We're putting a 60 kg control cabinet on a small rack in the middle of a tracked chassis. The rack's uprights don't land on the chassis members, so something has to bridge them, one on each side.

Lengthwise positions are from the midpoint between the members. The two members are level tubes, 80 wide, centred at 254 ahead and 254 behind. The uprights are 40 mm square, centred at 135 ahead and 200 behind. The bridge lies on the members' tops and the uprights stand on it. Across the machine, there is a deck pad 95 outboard of the bridge's centre line.

Count on twice the cabinet's weight for bumps, half of it on each bridge. It is outdoors and gets hosed. Two per machine, 200 a year.

The uprights are 40 square, so the bridge takes the same section and their side faces line up. That gives 40 x 40 x 2.5 tube in S235, sawn square.

Strength is no issue. Even with the whole 600 N in mid-span, 600 × 508 / 4 is 76 N m, or about 19 MPa over 4,100 mm³. A thinner wall would carry it but would be harder to weld without burning through.

I make it 588 long, to the outer edges of both members, so it rests on the whole flat of their tops and can be welded along both sides. The ends stay open. Water and welding heat leave there, and no vent has to be drilled. The tube's side is 75 from the deck pad, enough for a welding torch.

The part in OpenSCAD (millimetres):

```openscad
// Rack sill.

$fn = 96;

BEAM = [80, 60, 4];  // tubes: width, height, wall; their corners have twice the wall as radius
RACK = [40, 40, 2.5];
BEAM_W = BEAM[0];
CROSS_X = 254;
SILL_L = 2 * CROSS_X + BEAM_W;
size = RACK;
length = SILL_L;

width = size[0];
height = size[1];
wall = size[2];

module rectangle_rounded(w, h, r) {
    offset(r = r)
        square([w - 2 * r, h - 2 * r], center = true);
}

rotate([90, 0, 90])
    linear_extrude(height = length, center = true)
        difference() {
            rectangle_rounded(width, height, 2 * wall);
            rectangle_rounded(width - 2 * wall, height - 2 * wall, wall);
        }
```
